A robot's turret must be caught if it overruns its swing, and this fixed block takes the blow. It stands on a flat pad of the base, 121 mm radially by 203 mm across, centred 299 mm from the turning axis. It holds two crushable steel cups, 20 mm across and 30 long, back to back and tangential, 241 mm from the axis and 33 mm above the pad; each is held by an M5 screw through its floor. A cup passes on up to 29 kN, from either side. The turret's ring, 253 mm in radius, turns 46 mm above the pad, its striker 24 mm above. Under the ring, the base's drum and the turret's body above it reach out to 226 mm from the axis. The block must also cover a 60 × 76 mm battery board that stands 8 mm above the pad, centred 319 mm from the axis, and come off when the cells are changed. The workshop is dusty; 150 are needed a year.

One piece has to be both an anvil and a lid, so I cast it as an open-bottomed box with a post on its front. Sand casting gives the hollow and the post together.

The post is 18 mm thick at the cups and ends 43.5 mm above the pad, 2.5 mm under the ring. It merges into the box's 11 mm front wall, which backs it. Above the post the front leans away from the ring.

Feet 8 mm thick reach out to four reamed 8 mm holes, on 52 × 172 mm, for shoulder screws. The blow acts 45 mm ahead of their centre, so the worst screw takes about 9 kN. Its shoulder bears on 8 × 5 mm, which makes 225 MPa, above the yield stress of cast aluminium, hence ductile iron. A gusset ties each foot to the box. Notches under the feet let a lever free the block from its seat. The ring lets it rise only 2.5 mm, so it must slide 25 mm outward before it is lifted off.

The model, in build123d:

```python
"""Stop block. z runs up the turning axis and x outward through the block; the pad lies at z = 140."""

import math
from collections import namedtuple
from functools import cache
from build123d import *

STOCK = 3  # machining allowance on castings
DRAFT = 1.5  # degrees
LEAD = 0.5  # lead-in chamfer
Thread = namedtuple("Thread", "pitch clear head key sink")  # ISO 4762: clearance hole, head, key, counterbore
M = {3: Thread(0.5, 3.4, 5.5, 2.5, 6.5), 4: Thread(0.7, 4.5, 7, 3, 8), 5: Thread(0.8, 5.5, 8.5, 4, 9.5), 6: Thread(1, 6.6, 10, 5, 11),
     8: Thread(1.25, 9, 13, 6, 15), 10: Thread(1.5, 11, 16, 8, 18), 12: Thread(1.75, 13.5, 18, 10, 20), 16: Thread(2, 18, 24, 14, 30)}
BOX_TOP = 140
BLOCK_HALF, BLOCK_H, BLOCK_FOOT, BLOCK_END = 55, 86, 8, 358
STOP_R, STOP_Z, POST_HALF, POST_TOP = 241, 173, 9, 183.5  # waist stop
FITTED_D = 8
X = Vector(1, 0, 0)
Y = Vector(0, 1, 0)
Z = Vector(0, 0, 1)
CUT = Mode.SUBTRACT
SLOPE = math.tan(math.radians(DRAFT))


def polar(r, angle):
    return r * math.cos(math.radians(angle)), r * math.sin(math.radians(angle))


def at(spot, way=Z, turn=0):
    """A place whose z points along way; its x is the product's x, or y if way lies along x."""
    return Plane(origin=spot, x_dir=Y if abs(way.X) > 0.99 else X - way * way.X, z_dir=way).location * Rot(0, 0, turn)


def moved(spots, by):
    return [Vector(s) + by for s in spots]


def corners(points, chamfers=False):
    """For each corner (u, v) or (u, v, size): where it starts, its arc's middle if it is round, and where it ends."""
    for k, point in enumerate(points):
        p, size = Vector(*point[:2]), point[2] if len(point) > 2 else 0
        a, b = ((Vector(*points[(k + step) % len(points)][:2]) - p).normalized() for step in (-1, 1))
        half = math.radians(a.get_angle(b)) / 2
        if chamfers and size <= 1:
            yield p + a * size, None, p + b * size
        else:
            run = size / math.tan(half)
            yield p + a * run, p + (a + b).normalized() * (size / math.sin(half) - size) if size else None, p + b * run


def closed(turns):
    edges = []
    for (start, middle, end), (following, *_) in zip(turns, turns[1:] + turns[:1]):
        if middle is not None:
            edges.append(Edge.make_three_point_arc(start, middle, end))
        elif (end - start).length > 1e-6:
            edges.append(Edge.make_line(start, end))
        if (following - end).length > 1e-6:
            edges.append(Edge.make_line(end, following))
    return Face(Wire(edges))


def outline(*points):
    """A face through corners (u, v) or (u, v, radius)."""
    return closed(list(corners(points)))


def oblong(w, h, r, u=0, v=0):
    return outline((u - w / 2, v - h / 2, r), (u + w / 2, v - h / 2, r), (u + w / 2, v + h / 2, r), (u - w / 2, v + h / 2, r))


def wrap_turns(*circles):
    """Start, middle and end of the arc on each circle."""
    ways = []
    for (u0, v0, r0), (u1, v1, r1) in zip(circles, circles[1:] + circles[:1]):
        ways.append(math.degrees(math.atan2(v1 - v0, u1 - u0) - math.acos((r0 - r1) / math.hypot(u1 - u0, v1 - v0))))
    turns = []
    for k, (u, v, r) in enumerate(circles):
        sweep = (ways[k] - ways[k - 1]) % 360 if r > 0 else -((ways[k - 1] - ways[k]) % 360)
        turns.append(tuple(Vector(u, v) + Vector(*polar(r, ways[k - 1] + sweep * part)) for part in (0, 0.5, 1)))
    return turns


def wrap(*circles):
    """A face drawn anticlockwise round circles (u, v, radius); a negative radius is a hollow."""
    return closed(wrap_turns(*circles))


def disc(r, u=0, v=0):
    return Face(Wire.make_circle(r, Plane(origin=(u, v, 0))))


def section(points):
    """Half the section of a turned piece, (radius, z): a third number up to 1 is a chamfer, a larger one a radius."""
    return Plane.XZ * closed(list(corners(points, chamfers=True)))


def spun(points, place=Location()):
    return place * Solid.revolve(section(points), 360, Axis.Z)


def prism(face, plane, start, end, edge=0, draft=0):
    """The face, drawn on that plane, from start to end along its normal: drafted toward the end, and rounded there."""
    way = 1 if end > start else -1
    base = Pos(0, 0, start) * face
    base = base if base.normal_at().Z * way > 0 else -base
    solid = Solid.extrude_taper(base, Z * (end - start), draft) if draft else Solid.extrude(base, Z * (end - start))
    if edge:
        solid = solid.fillet(edge, solid.faces().sort_by(Axis.Z)[-1 if way > 0 else 0].edges())
    return plane.location * solid


Facing = namedtuple("Facing", "name way spot size stock")  # an open face, size (along, across)
Pocket = namedtuple("Pocket", "name way spots size height cored fit mouth", defaults=(0, False, 0))  # spots on its floor; size: a diameter or (w, h, r); mouth: height of its lead-in
Holes = namedtuple("Holes", "name way spots d depth kind above", defaults=("drill", 0))  # spots on the surface; kind: drill, tap or ream; above: cast metal over the spots
Spigot = namedtuple("Spigot", "name way spot d height clear")  # a round journal left standing on spot, in a cleared circle
BackFace = namedtuple("BackFace", "name way spot inner outer width")  # a ring that a disc cutter takes out under spot: the far side of a collar, or a groove
Grooves = namedtuple("Grooves", "name way spot belt height")  # the teeth of a timing pulley, standing on spot
POINT = math.tan(math.radians(20))  # a 140 degree drill


def hole_section(holes):
    r, depth = holes.d / 2, holes.depth
    if holes.kind == "drill":
        return [(0, holes.above), (r, holes.above), (r, -depth), (0, -depth - r * POINT)]
    core, further = (round(holes.d - M[holes.d].pitch + 0.001, 1) / 2, 2 * M[holes.d].pitch) if holes.kind == "tap" else (r - 0.1, 1)
    return [(0, holes.above), (r, holes.above), (r, -depth), (core, -depth), (core, -depth - further), (0, -depth - further - core * POINT)]


def pitch_radius(belt):
    return belt.pitch * belt.teeth / math.tau


def groove_circles(belt):
    """An HTD groove on the x axis: the round of one tooth tip, the root, and the round of the next tip."""
    outer, root = pitch_radius(belt) - belt.pld, belt.groove / 2
    aside = math.degrees(math.asin((root + belt.tip + 0.03) / (outer - belt.tip)))
    return [(*polar(outer - belt.tip, -aside), belt.tip), (outer - belt.depth + root, 0, -root), (*polar(outer - belt.tip, aside), belt.tip)]


def toothed(belt):
    return wrap(*((*tuple(Vector(u, v).rotate(Axis.Z, 360 * k / belt.teeth))[:2], r) for k in range(belt.teeth) for u, v, r in groove_circles(belt)))


def cutters(f):
    """The metal that a feature takes away."""
    if isinstance(f, Facing):
        return [at(f.spot, f.way) * prism(oblong(*f.size, 0), Plane.XY, 0, f.stock + 1)]
    if isinstance(f, Spigot):
        return [spun([(f.d / 2, 0), (f.clear / 2, 0), (f.clear / 2, f.height), (f.d / 2 - LEAD, f.height), (f.d / 2, f.height - LEAD)], at(f.spot, f.way))]
    if isinstance(f, BackFace):
        return [spun([(f.inner / 2, 0), (f.inner / 2, -f.width), (f.outer / 2 + 5, -f.width), (f.outer / 2 + 5, 0)], at(f.spot, f.way))]
    if isinstance(f, Grooves):
        return [at(f.spot, f.way) * prism(disc(pitch_radius(f.belt) + 1) - toothed(f.belt), Plane.XY, 0, f.height)]
    if isinstance(f, Holes):
        tool = spun(hole_section(f))
    elif isinstance(f.size, tuple):
        tool = prism(oblong(*f.size), Plane.XY, 0, f.height)
    elif f.mouth:
        tool = spun([(0, 0), (f.size / 2, 0), (f.size / 2, f.mouth - LEAD), (f.size / 2 + LEAD, f.mouth), (0, f.mouth)])
    else:
        tool = Solid.make_cylinder(f.size / 2, f.height)
    return [at(spot, f.way) * tool for spot in f.spots]


def machine(features):
    """Cuts faces, pockets and holes into the piece that is being built."""
    if features:
        add([tool for f in features for tool in cutters(f)], mode=CUT)


SIDES = (-Y, Y)  # near, far
BLOCK_HOLES = [Vector(x, y, BOX_TOP) for x in (260, 312) for y in (-86, 86)]
BUFFER_SEATS = [(Vector(STOP_R, 0, STOP_Z) + side * POST_HALF, (side + Z * SLOPE).normalized()) for side in SIDES]
BLOCK_FEATURES = [
    Facing("underside", -Z, Vector(295, 0, BOX_TOP), (150, 216), STOCK),
    Pocket("pry notches", -Z, [(286, y, BOX_TOP + 3) for y in (-100, 100)], (22, 14, 4), 3),
    Holes("screws", -Z, BLOCK_HOLES, FITTED_D, BLOCK_FOOT + 1, "ream"),
    Pocket("screw seats", Z, moved(BLOCK_HOLES, Z * (BLOCK_FOOT - 1)), 16, 2)]
BLOCK_JIG = [Holes("buffer screws, not shown", way, [spot], 5, 6.4, "tap", 1) for spot, way in BUFFER_SEATS]


def block_body(inset, low):
    front, lean, high = 249 + 0.6 * inset, 15, BOX_TOP + BLOCK_H - inset
    with BuildPart() as body:
        loft([Pos(0, 0, z) * outline((x0, -half, 5), (x1, -half, 10), (x1, half, 10), (x0, half, 5)) for z, x0, x1, half in
              ((low, front + inset, BLOCK_END - inset, BLOCK_HALF + 2 - inset), (high, front + lean + inset, BLOCK_END - 4 - inset, BLOCK_HALF - 1 - inset))], ruled=True)
        fillet(body.faces().sort_by(Axis.Z)[-1].edges(), 4)
    return body.part


@cache
def stop_block_casting():
    low = BOX_TOP - STOCK
    with BuildPart() as casting:
        add(block_body(0, low))
        add(prism(oblong(92, 200, 6, 287), Plane.XY, low, BOX_TOP + BLOCK_FOOT, 2, 3))  # feet
        gusset = outline((-96, BOX_TOP), (96, BOX_TOP), (96, BOX_TOP + 14, 4), (48, BOX_TOP + 66), (-48, BOX_TOP + 66), (-96, BOX_TOP + 14, 4))
        gusset = prism(gusset, Plane.YZ, 276, 296) & prism(oblong(15, 220, 0, 286), Plane.XY, BOX_TOP, BOX_TOP + 70, 0, 2)
        add(gusset.fillet(3, [edge for edge in gusset.edges() if abs(edge.center().X - 286) > 3 and BOX_TOP + 1 < edge.center().Z < BOX_TOP + 65]))
        add(prism(oblong(34, 2 * (POST_HALF + (STOP_Z - low) * SLOPE), 4.5, STOP_R + 4.5), Plane.XY, low, POST_TOP, 2, DRAFT))  # post of the buffers
        add(block_body(7, low - 1), mode=CUT)
    return casting.part


with BuildPart() as stop:
    add(stop_block_casting())
    machine(BLOCK_FEATURES + BLOCK_JIG)

result = stop.part
```
